Four of these close the motor pods of a toy quadcopter, so we need 800,000 a year. The cap keeps the motor in its pod and must go on with one push.

Measure from the motor's front face, up along its axis. The motor is 6.0 mm across, with a nose 2.2 mm across and 0.5 mm high. The pod is 8.1 mm across, and its rim lies at -2.2. Three barbs stand on the pod at 70°, 190° and 310°. They are 1.5 mm wide, reach 4.68 mm from the axis, and have flat undersides at -3.0. Each is the foot of a tab of the same width, which rises past the rim to -0.4. Two bars leave the pod below -3.0, at about 32° and 105°.

A propeller hub 3.2 mm across turns with its foot at +0.9, and the blades sweep above +2.6.

The motor pulls up with 0.17 N in flight. Allow 20 N when someone pulls off a propeller. The toy is used indoors.

A push fit that holds 20 N calls for snaps. Three loops hang from the cap and spring over the pod's barbs. The cap is injection moulded in PP, which takes the bending.

Each loop is 0.7 mm thick and hangs free of the cap's wall. The bar catches about 2.95 mm below the loop's root and must spring 0.38 mm: 1.5 x 0.7 x 0.38 / 2.95² = 4.6% strain, acceptable for PP in a brief snap. Under 20 N each bar carries 6.7 N over its 1.8 mm window, which bends its section of about 0.6 x 0.9 mm to 19 MPa, over half of PP's yield, so the hold needs a test. At 3.4 mm wide, the loop at 70° fits between the two bars on the pod.

The top is 0.7 mm thick and stays 0.1 mm off the motor. That leaves only 0.1 mm below the hub, so the hole is 4.2 mm: a hub that sits low enters it without rubbing.

CAD program (FreeCAD, mm):

```python
"""Pod cap. z = 0 is its top, 0.8 above the motor's front face."""

import FreeCAD as App
import Part
from FreeCAD import Vector

MOTOR_D = 6
CAP_D, CAP_H, CAP_T, CAP_HOLE = 8.4, 3.0, 0.7, 4.2
LOOP_ANGLES = (70, 190, 310)
LOOP_W = 3.4
LOOP_WINDOW = 1.8
LOOP_T = 0.7
LOOP_ROOT = -1.0
LOOP_BAR = 0.9
LOOP_RELIEF = 0.4  # between a loop and the cap's wall, so that the loop springs freely
ARM_TOP = -3.8
LOOP_R, LOOP_FOOT = CAP_D / 2 + 0.1, ARM_TOP - 0.15 - LOOP_BAR


def loop_way():
    """Section of the room behind a loop: the loops hang free of the cap's wall, so that they can spring."""
    return [(0, LOOP_FOOT), (LOOP_R + 0.2, LOOP_FOOT), (LOOP_R, LOOP_FOOT + 0.4), (LOOP_R, LOOP_FOOT + LOOP_BAR), (CAP_D / 2 - 0.05, LOOP_ROOT), (0, LOOP_ROOT)]


def section(points, y=0):
    """Face through (x, z) points, at y."""
    corners = [Vector(x, y, z) for x, z in points]
    return Part.Face(Part.makePolygon(corners + corners[:1]))


def slab(points, start, width, angle):
    """Section extruded from y = start, then turned about z to its angle."""
    solid = section(points, start).extrude(Vector(0, width, 0))
    return solid.rotated(Vector(0, 0, 0), Vector(0, 0, 1), angle)


r, way = CAP_D / 2, loop_way()
cap = section([(CAP_HOLE / 2, 0), (r - 0.4, 0), (r - 0.05, -0.35), (r, -CAP_H), (MOTOR_D / 2 + 0.35, -CAP_H), (MOTOR_D / 2 + 0.04, -CAP_T - 0.7), (MOTOR_D / 2 + 0.03, -CAP_T), (CAP_HOLE / 2, -CAP_T)])
cap = cap.revolve(Vector(0, 0, 0), Vector(0, 0, 1), 360)
for angle in LOOP_ANGLES:
    room = [(0, LOOP_ROOT), (r + 1, LOOP_ROOT), (r + 1, LOOP_FOOT), (0, LOOP_FOOT)]
    cap = cap.cut(slab(room, -LOOP_W / 2 - LOOP_RELIEF, LOOP_W + 2 * LOOP_RELIEF, angle))
    for start in (-LOOP_W / 2, LOOP_WINDOW / 2):  # the loop's two posts
        post = [(r - 0.9, -0.25), (r + 0.2, -0.25), (r + LOOP_T - 0.05, LOOP_ROOT), (LOOP_R + LOOP_T, LOOP_FOOT), *way[1:5], (r - 0.9, LOOP_ROOT)]
        cap = cap.fuse(slab(post, start, (LOOP_W - LOOP_WINDOW) / 2, angle))
    # its bar, with a lead-in
    bar = [(LOOP_R + LOOP_T - 0.06, LOOP_FOOT + LOOP_BAR), (LOOP_R + LOOP_T - 0.02, LOOP_FOOT), *way[1:4]]
    cap = cap.fuse(slab(bar, -LOOP_WINDOW / 2 - 0.1, LOOP_WINDOW + 0.2, angle)).removeSplitter()

result = cap
Part.show(result)
```
